- Turns the gripper under a picking robot's platform. Heights are from the gripper's face, upward; angles from the cross pin's axis.
- Gripper face: ISO 9409-1-31.5-4-M5, with a 20 mm centring recess and a 5 mm dowel at 0°.
- Platform: underside at 10 mm, opening 33 mm across. A 4 mm gauge pin passes from below into it at radius 24, −67°, to set the turning zero.
- Bearing pair: bore 20 mm, from 12.5 to 30.5 mm, inner rings 26 mm outside. A 2.5 mm spacer and an M20 × 1 locknut, 6 mm high, clamp them from above.
- Universal joint: 16 mm bore from 41 to 57 mm, chamfered 1 mm at its mouth, 4 mm cross pin at 49 mm.
- Loads: 18 Nm peak torque, 3 kg at 5 g, and 1.5 kN along the axis in an overrun.
- Over a food belt, dry. 200 a year.

Everything here sits on one axis, so I turn it in one piece from 303 stainless, which cuts well and needs no paint over food. Journal and thread come in one chucking, the flange and its holes after.

The flange is 58 mm across and 7.5 mm thick. That holds the gauge hole at radius 24 and leaves 2.5 mm under the platform. The M5 threads and the dowel hole go right through.

Above it a 25 mm shoulder carries the bearings: wide enough for the inner ring, yet inside its 26 mm, so it can't rub the seal. The 20 mm journal runs on into the locknut's thread. An 18.4 mm relief between them lies under the spacer.

The top steps down to a 16 mm stub with a 1 mm fillet. At 18 Nm the 4 mm pin presses on its hole there with 6 × 18,000/(4 × 16²) = 105 MPa, against a yield of at least 190.

The model, in CadQuery:

```python
"""Tool spindle. Z points up from a plane 32 mm above the gripper's face; X runs along the cross pin."""

from math import cos, radians, sin
import cadquery as cq

HEADING = -22  # platform's gauge hole, from the robot's x; the cross pin lies at SHAFT_TURN from that same x
LEAD, EDGE = 0.5, 0.3  # lead-in chamfers
PRESS = 0.02
BEARING_BORE = 20
BEARING_W = 9
BEARING_Z = -19.5
SPACER_D = 25
SPACER_L = 2.5
FLANGE_Z, FLANGE_D, FLANGE_T = -32, 58, 7.5
TOOL_PCD, TOOL_RECESS_D, TOOL_RECESS, TOOL_DOWEL = 31.5, 20, 4, 5  # holes and recess of ISO 9409-1-31.5-4-M5
TOOL_ZERO_R = 24
TOOL_ZERO_D = 4
BEARINGS_TOP = BEARING_Z + 2 * BEARING_W
SHAFT_TURN = 45
LOWER_CROSS = 43
YOKE_L = 34
STUB_D = 16
STUB_L = 16
STUB_FILLET = 1
YOKE_PIN_D = 4


def polar(r, angle):
    return r * cos(radians(angle)), r * sin(radians(angle))


def circle_of(pcd, count, start=0):
    return [polar(pcd / 2, start + 360 * k / count) for k in range(count)]


def flange_holes(body, points, d, lead=0):
    """Holes through the flange, with a lead-in from below."""
    face = cq.Workplane("XY", origin=(0, 0, FLANGE_Z))
    body = body.copyWorkplane(face).pushPoints(points).circle(d / 2).cutBlind(FLANGE_T)
    if lead:
        for x, y in points:
            body = body.edges(cq.selectors.NearestToPointSelector((x, y, FLANGE_Z))).chamfer(lead)
    return body


SPINDLE_ZERO = polar(TOOL_ZERO_R, HEADING - SHAFT_TURN)
SPINDLE_NUT_Z = BEARINGS_TOP + SPACER_L
SPINDLE_STUB_Z = LOWER_CROSS - YOKE_L
SPINDLE_TOP = SPINDLE_STUB_Z + STUB_L
SPINDLE_RELIEF = (18.4, SPINDLE_NUT_Z - 2.25, SPINDLE_NUT_Z - 0.25)  # diameter, from, to
STUB_R = (STUB_D - PRESS) / 2
TOOL_HOLES, TOOL_DOWEL_AT = circle_of(TOOL_PCD, 4, 45), (TOOL_PCD / 2, 0)

relief_d, relief_from, relief_to = SPINDLE_RELIEF
spindle = (
    cq.Workplane("XZ")
    # stub
    .moveTo(0, SPINDLE_TOP)
    .lineTo(STUB_R - LEAD, SPINDLE_TOP)
    .lineTo(STUB_R, SPINDLE_TOP - LEAD)
    .lineTo(STUB_R, SPINDLE_STUB_Z + STUB_FILLET)
    .tangentArcPoint((STUB_FILLET, -STUB_FILLET))
    # bearing seat and thread relief
    .lineTo(BEARING_BORE / 2 - 0.6, SPINDLE_STUB_Z)
    .lineTo(BEARING_BORE / 2, SPINDLE_STUB_Z - 0.6)
    .lineTo(BEARING_BORE / 2, relief_to)
    .lineTo(relief_d / 2, relief_to)
    .lineTo(relief_d / 2, relief_from)
    .lineTo(BEARING_BORE / 2, relief_from)
    .lineTo(BEARING_BORE / 2, BEARING_Z)
    # shoulder and flange
    .lineTo(SPACER_D / 2, BEARING_Z)
    .lineTo(SPACER_D / 2, FLANGE_Z + FLANGE_T)
    .lineTo(FLANGE_D / 2 - LEAD, FLANGE_Z + FLANGE_T)
    .lineTo(FLANGE_D / 2, FLANGE_Z + FLANGE_T - LEAD)
    .lineTo(FLANGE_D / 2, FLANGE_Z + LEAD)
    .lineTo(FLANGE_D / 2 - LEAD, FLANGE_Z)
    # tool recess
    .lineTo(TOOL_RECESS_D / 2 + LEAD, FLANGE_Z)
    .lineTo(TOOL_RECESS_D / 2, FLANGE_Z + LEAD)
    .lineTo(TOOL_RECESS_D / 2, FLANGE_Z + TOOL_RECESS)
    .lineTo(0, FLANGE_Z + TOOL_RECESS)
    .close()
    .revolve(360, (0, 0, 0), (0, 1, 0))
)

# cross pin, along X
pin = (
    cq.Workplane("YZ", origin=(0, 0, SPINDLE_TOP - STUB_L / 2))
    .circle(YOKE_PIN_D / 2)
    .extrude(STUB_D, both=True)
)
spindle = spindle.cut(pin)

spindle = flange_holes(spindle, TOOL_HOLES, 5)
spindle = flange_holes(spindle, [TOOL_DOWEL_AT], TOOL_DOWEL, LEAD)
spindle = flange_holes(spindle, [SPINDLE_ZERO], TOOL_ZERO_D, EDGE)

result = spindle
```
